A gantry carriage carries an optical proximity sensor that must report when the head is over the eraser. Design the target it sees.

Datum: middle of the top of the right end block, x positive away from the carriage, y backward. The block is 50 x 50 mm, with M4 threads 10.5 mm deep at x = -19 and -5, y = 15.

The sensor is 40 mm long and 8 mm wide, centred on y = 17. Its top runs at z = 3, and its screw heads at z = 4.7. Over the eraser it lies from x = -114 to -74, and at the end of travel from -76 to -36. At the next station it lies beyond x = -239 and must see nothing.

The head plate passes at y = 25 and a cable bracket at y = -10. The carriage moves at 500 mm/s. The sensor responds best to a light surface. One per table, 15 a year.

The sensor has to be covered from the eraser position to the end of travel, so the target is a long arm reaching out from the end block. It ends at x = -125, which covers the sensor fully at the eraser and leaves it well clear at the next station.

The arm is 8 mm wide, like the sensor, and runs from y = 13 to 21, 4 mm from the passing head plate. Its underside is at z = 6, 3 mm above the sensor and 1.3 mm above the screw heads. At 6 mm thick it sags about 0.02 mm under its own 5 g.

The base is a block 26 x 16 mm and 16 mm high, with two 4.5 mm holes for M4 x 25 screws, which enter the threads by 9 mm.

Sintered PA12 is white as made, gives arm and base in one piece, and needs no tool for 15 a year.

The part in build123d (millimetres):

```python
"""Zone flag. The carriage's sensor sees its arm while the head is over the eraser."""

from build123d import *

Z = Vector(0, 0, 1)
CLEAR = {3: 3.4, 4: 4.5, 5: 5.5}
DRILL_POINT = 0.3  # height of a 118 degree point, in diameters
BLOCK = 50
FLAG_SCREWS, FLAG_Y, FLAG_H, FLAG_L = (-19, -5), (7, 23), 16, 100
SENSOR = 8
ZONE_SENSOR = (18, 17)
HOLES = []  # a record of each hole that has been drawn


def span(x, y, z, mode=Mode.ADD):
    """A block between two values of x, y and z."""
    with Locations((sum(x) / 2, sum(y) / 2, sum(z) / 2)):
        Box(*(abs(b - a) for a, b in (x, y, z)), mode=mode)


def across(width):
    return -width / 2, width / 2


def turned(outline, points=((0, 0, 0),), way=Z, mode=Mode.ADD):
    """An outline of (radius, distance) revolved about an axis through each point."""
    solid = Solid.revolve(Face(Wire.make_polygon([(r, 0, z) for r, z in outline])), 360, Axis.Z)
    with Locations(*[Plane(p, z_dir=way) for p in points]):
        add(solid, mode=mode)


def prism(face, plane, start, end, mode=Mode.ADD):
    """A sketch on a plane, extruded from start to end along the plane's normal."""
    extrude(plane.offset(start) * face, end - start, dir=plane.z_dir, mode=mode)


def outline(points, radius=0):
    with BuildSketch() as s:
        with BuildLine():
            Polyline(*points, close=True)
        make_face()
        if radius:
            fillet(s.vertices(), radius)
    return s.sketch


def oblong(a, b, radius=0):
    return outline([(a[0], b[0]), (a[1], b[0]), (a[1], b[1]), (a[0], b[1])], radius)


def hole(points, way, wall, **sizes):
    turned([(0, 0), *wall], points, way, Mode.SUBTRACT)
    HOLES.extend({"at": Vector(p), "way": way, **sizes} for p in points)


def bottom(d, depth, through):
    return [(d / 2, depth), (0, depth + (0 if through else DRILL_POINT * d))]


def drilled(points, way, d, depth, through=True):
    hole(points, way, [(d / 2, 0), *bottom(d, depth, through)], d=d, depth=depth, through=through)


FLAG_SCREW_Y = sum(FLAG_Y) / 2

with BuildPart() as p:
    prism(oblong((-BLOCK / 2, 1), FLAG_Y, 1.5), Plane.XY, 0, FLAG_H)
    span((-BLOCK / 2 - FLAG_L, -BLOCK / 2 + 2), [ZONE_SENSOR[1] + y for y in across(SENSOR)], (6, 12))
    drilled([(x, FLAG_SCREW_Y, FLAG_H) for x in FLAG_SCREWS], -Z, CLEAR[4], FLAG_H)

result = p.part
```
